Please design the piece that holds a gearmotor in line above an oil pump, in the dry hull of an ocean float. The datum is the top of the plate that the pump hangs under, on the shaft axis. The pump's 44 mm pilot stands 4 mm proud of it, and four M5 screws go down into the pump on a 66 mm circle at 45, 135, 225 and 315 degrees. The gearbox face is 57 mm above the datum, with a 28 mm pilot 3 mm long pointing down and four M4 tapped holes on a 35 mm circle at the same angles.

A coupling of 25 mm diameter turns between them, from 10 to 46 mm. Its two set screws, at 17 and 39 mm, must be reached with a key from 0 degrees. Torque peaks at 0.8 N m. An oil line limits you to 40 mm radius up to 24 mm height, and a strainer to 37 mm above that. We build 60 a year.

Alignment decides this part; the load is slight, since 0.8 N m on four screws at 33 mm radius is 6 N each. I turn it from 6061-T6 bar. The 44 mm bore runs up to a 6 mm roof, and the 28 mm bore goes through that roof. Both can be cut from the flange side in one setting, so they share an axis.

The body is 52 mm outside with a 4 mm wall. The flange is 76 mm across and 8 mm thick, and the M5 heads stand on it clear of the body. The gearbox screws go in from inside, with their heads under the roof. They end 1 mm above the coupling and stand 1.5 mm outside it.

Two 10 mm holes in the wall, at 17 and 39 mm, let a key reach the set screws. The coupling has 9.5 mm of air round it.

The model, in CadQuery:

```python
"""Bell housing."""

import math
import cadquery as cq

CLEAR = {3: 3.4, 4: 4.5, 5: 5.5, 6: 6.6, 8: 9}
PUMP_PILOT_D = 44
PUMP_SCREW_R = 33
PUMP_SCREW_ANGLES = range(45, 360, 90)
GEAR_PILOT_D = 28
GEAR_SCREW_R = 17.5
BELL_H, BELL_R, BELL_FLANGE_R, BELL_FLANGE_H, BELL_ROOF = 57, 26, 38, 8, 6
BELL_OUT = [(BELL_FLANGE_R - 0.5, 0), (BELL_FLANGE_R, 0.5), (BELL_FLANGE_R, BELL_FLANGE_H - 0.5), (BELL_FLANGE_R - 0.5, BELL_FLANGE_H),
            (BELL_R, BELL_FLANGE_H), (BELL_R, BELL_H - 0.5), (BELL_R - 0.5, BELL_H)]
BELL_IN = [(PUMP_PILOT_D / 2 + 0.5, 0), (PUMP_PILOT_D / 2, 0.5), (PUMP_PILOT_D / 2, BELL_H - BELL_ROOF), (GEAR_PILOT_D / 2, BELL_H - BELL_ROOF), (GEAR_PILOT_D / 2, BELL_H)]
SET_SCREW_Z = (17, 39)
KEY_HOLE_D = 10


def polar(r, angle):
    return r * math.cos(math.radians(angle)), r * math.sin(math.radians(angle))


def around(r, angles):
    return [polar(r, a) for a in angles]


def is_neck(edge):
    """The inner corner where the bell meets its flange."""
    return (edge.geomType() == "CIRCLE"
            and abs(edge.radius() - BELL_R) < 1e-3
            and abs(edge.Center().z - BELL_FLANGE_H) < 1e-3)


bell = (
    cq.Workplane("XZ")
    .polyline([*BELL_OUT, *BELL_IN[::-1]])
    .close()
    .revolve(360, (0, 0, 0), (0, 1, 0))
    .edges()
    .filter(is_neck)
    .fillet(1)
)

# pump screws, gear screws, key holes to the set screws
bell = (
    bell
    .copyWorkplane(cq.Workplane("XY", origin=(0, 0, BELL_FLANGE_H)))
    .pushPoints(around(PUMP_SCREW_R, PUMP_SCREW_ANGLES))
    .hole(CLEAR[5], BELL_FLANGE_H)
    .copyWorkplane(cq.Workplane("XY", origin=(0, 0, BELL_H)))
    .pushPoints(around(GEAR_SCREW_R, PUMP_SCREW_ANGLES))
    .hole(CLEAR[4], BELL_ROOF)
    .copyWorkplane(cq.Workplane("YZ", origin=(BELL_R, 0, 0)))
    .pushPoints([(0, z) for z in SET_SCREW_Z])
    .hole(KEY_HOLE_D, 7)
)

result = bell
```
